Between the turning shaft in a robot's neck and the fork that carries its head we need one connecting piece, 1,000 a year.

Datum: the shaft's axis, x to the side and y to the rear. The shaft ends in a 45 mm flange with four M4 threads at (±12.5, ±12.5) and a spigot 22 across and 3 high. Two leads come up through its bore.

On top stand the fork's two feet, fixed by M4 screws at (±37, ±12), and four M3 pillars for the neck's cover at (±14, ±25). Underneath, an M4 hexagon pin, 7 mm across flats and 20 mm long, hangs at (0, -40) and runs with its lower end against the end stops; at stall the drive puts 2 N m into it.

Everything turns inside a fixed opening 112 mm across. Once the neck is together, nothing underneath can be reached with a spanner.

All the interfaces lie in two parallel faces, so a flat disc does the job: 4 mm aluminium 5052-H32, laser cut.

It is 96 mm across. That leaves 8 mm of metal beyond the centre of the stop pin's thread, the outermost one, and 8 mm of air to the fixed opening all round.

A 22.3 mm hole centres the disc on the spigot and lets the leads through. Four 4.5 mm holes take the screws down into the shaft. Everything else is threaded into the disc itself, because no nut could be held from below: M4 for the feet and the stop pin, M3 for the cover's pillars. Four millimetres give an M4 more than five turns. The stop pin brings only 2 / 0.04 = 50 N, but at its lower end, up to 20 mm below the disc. That tips it about the edge of its hexagon and pulls on the thread with 50 x 20 / 3.5 = 290 N. Over half of the thread's cylinder, π x 4 x 4 / 2 = 25 mm², this is 12 N/mm²; the alloy shears at about 140.

CAD program (OpenSCAD, mm):

```openscad
// Neck adapter.

$fn = 96;

ALLOY = 4;
CLEAR_M4 = 4.5;
SHAFT_PILOT = 22;
SHAFT_SCREW = 12.5;
ADAPTER_D = 96;
STOP_R = 40;
SLEEVE_POSTS = [for (x = [-14, 14], y = [-25, 25]) [x, y]];
CHEEK_SCREW = [37, 12];

function corners(x, y) = [for (sx = [-1, 1], sy = [-1, 1]) [sx * x, sy * y]];

// Round holes. A hole at a thread's own diameter is tapped.
module drill(d, spots) {
    for (p = spots)
        translate(p) circle(d = d);
}

module adapter() {
    linear_extrude(height = ALLOY)
        difference() {
            circle(d = ADAPTER_D, $fn = 192);
            drill(SHAFT_PILOT + 0.3, [[0, 0]]);
            drill(CLEAR_M4, corners(SHAFT_SCREW, SHAFT_SCREW));
            drill(4, concat(corners(CHEEK_SCREW[0], CHEEK_SCREW[1]), [[0, -STOP_R]]));
            drill(3, SLEEVE_POSTS);
        }
}

adapter();
```
